A cross shaft in a walking toy takes torque from one gear to a crank at each end. Distances are from the robot's middle.

- Walls: wood, 3 mm thick, inner faces at ±29.5 mm, round holes of 6.3 mm as bearings, no grease.
- Gear: 5 mm wide, from -9 to -4 mm, pushed on by hand from the negative end against a stop. Its bore is 7.6 mm with flats 3.7 mm apart, with grips at 7.46 and 3.4 mm.
- Cranks: wood, 2.8 to 3.2 mm thick, inner faces at ±37.5 mm, holes of 5.2 x 2.8 mm with nibs 2.6 mm apart that grip the flats. They go on and come off without tools and must not work loose.
- Legs pass at ±43.6 mm. The motor's case is 12.8 mm from the axis.
- 67 rpm; 0.11 N m at one end when a leg is held.
- 8,000 a year.

The crank needs a snap and the gear a flat, so one moulded piece replaces a rod with fasteners. Acetal runs dry on wood and is springy enough for the snap.

The shaft is 3.6 mm thick between two flats, and 2.8 mm at the cranks' seats, which gives a fairly even wall. It is 7.5 mm wide between the walls and 6 mm in the holes; the shoulders leave 0.25 mm of end play each way. A collar of 10 mm stops the gear at -4 mm.

Each crank sits on a key of 5.2 x 2.8 mm between a shoulder at 37.5 mm and barbs at 40.7 mm, room for the thickest board. A 1.8 mm slit from 33 mm outward lets the two prongs spring in by the barbs' 0.4 mm: strain 1.5 x 2.1 x 0.4 / 8.1² = 1.9%. The slit starts outside the wall, so the bearing stays whole. Pinching the tip frees the crank, but only with the leg off, and the leg's nuts need a spanner. With the leg on, fingers cannot reach: even where the leg's window bares the tip, its edge stands 1 mm from a barb. Behind square barbs the cranks would not come off without tools. So the barbs' inner faces slope at 45°, from the key's width at 40.7 mm to the full 6 mm at 41.1 mm. With acetal's 2700 MPa and a prong's second moment of area of 2.2 mm⁴, each prong presses with about 3 x 2700 x 2.2 x 0.4 / 8.1³ = 13 N, so at a friction of 0.3 the barbs let go at 2 x 13 x 1.3 / 0.7 = 48 N. The crank's four nibs, crushed with about 20 N each, add 4 x 20 x 0.3 = 24 N, so a crank pulls off by hand at about 72 N. The leg joins two cranks, so it is pulled at one and then at the other. Walking does not work them loose: when the toy stands on one leg, its weight of 2 N, 45 mm inside that leg, pulls at one of the two cranks, 48 mm apart, with 2 x 45 / 48 = 1.9 N. This acts 14 mm from the shaft's axis and so levers one barb with three times as much, 6 N, where the barb holds 24 N. The tip ends at 42.7 mm, 0.9 mm from the leg.

The model, in CadQuery:

```python
"""Shaft. z runs to the right, from the middle of the robot."""

import math

import cadquery as cq

BOARD = 3
BOARD_SCATTER = 0.2  # the board comes 2.8 to 3.2 thick: the cranks' seats have room for the thickest
SLOT_WIDTH = BOARD + BOARD_SCATTER
GEAR_WIDTH = 5
GEAR_X = -9
BODY_INSIDE = 59
INNER_X = BODY_INSIDE / 2
SHAFT_D, SHAFT_FLATS = 7.5, 3.6  # between the side plates, where its shoulders set the end play
JOURNAL_D = 6
END_PLAY = 0.25
STOP_D, STOP_LENGTH = 10, 2  # the gear is pressed home against this collar
KEY_WIDTH = 5.2
KEY_THICK = 2.8
TIP_LENGTH, TIP_D, TIP_FLATS = 2, 4.6, 2  # the slit tip springs through the crank, and its two barbs catch 0.4 behind it
SLIT_WIDTH, SLIT_X = 1.8, 33
CRANK_X = 37.5  # the shoulder on which a crank seats
BARB_X = CRANK_X + SLOT_WIDTH
BARB_SLOPE = (JOURNAL_D - KEY_WIDTH) / 2  # the barbs' inner faces rise at 45 degrees, so that the crank pulls off by hand


def two_flats(diameter, flats, z=0):
    """A round section with two flats, which lie along x."""
    r, y = diameter / 2, flats / 2
    x = math.sqrt(r**2 - y**2)
    return (
        cq.Workplane("XY", origin=(0, 0, z))
        .moveTo(-x, -y)
        .lineTo(x, -y)
        .threePointArc((r, 0), (x, y))
        .lineTo(-x, y)
        .threePointArc((-r, 0), (-x, -y))
        .close()
    )


tip = BARB_X + TIP_LENGTH
key = cq.Workplane("XY", origin=(0, 0, CRANK_X)).rect(KEY_WIDTH, KEY_THICK).extrude(BARB_X - CRANK_X)

key_end = cq.Workplane("XY", origin=(0, 0, BARB_X)).rect(KEY_WIDTH, KEY_THICK).val()
barb = two_flats(JOURNAL_D, KEY_THICK, BARB_X + BARB_SLOPE).val()
tip_end = two_flats(TIP_D, TIP_FLATS, tip).val()

slit = (
    cq.Workplane("XZ")
    .center(0, tip)
    .slot2D(2 * (tip - SLIT_X), SLIT_WIDTH, 90)
    .extrude(SHAFT_FLATS, both=True)
)
stop = two_flats(STOP_D, SHAFT_FLATS, GEAR_X + GEAR_WIDTH).extrude(STOP_LENGTH)

shaft = (
    two_flats(SHAFT_D, SHAFT_FLATS)
    .extrude(INNER_X - END_PLAY)
    .union(two_flats(JOURNAL_D, SHAFT_FLATS).extrude(CRANK_X))
    .union(key)
    .union(cq.Workplane(obj=cq.Solid.makeLoft([key_end, barb])))
    .union(cq.Workplane(obj=cq.Solid.makeLoft([barb, tip_end])))
    .cut(slit)
    .mirror("XY", union=True)
    .union(stop)
)

result = shaft
```
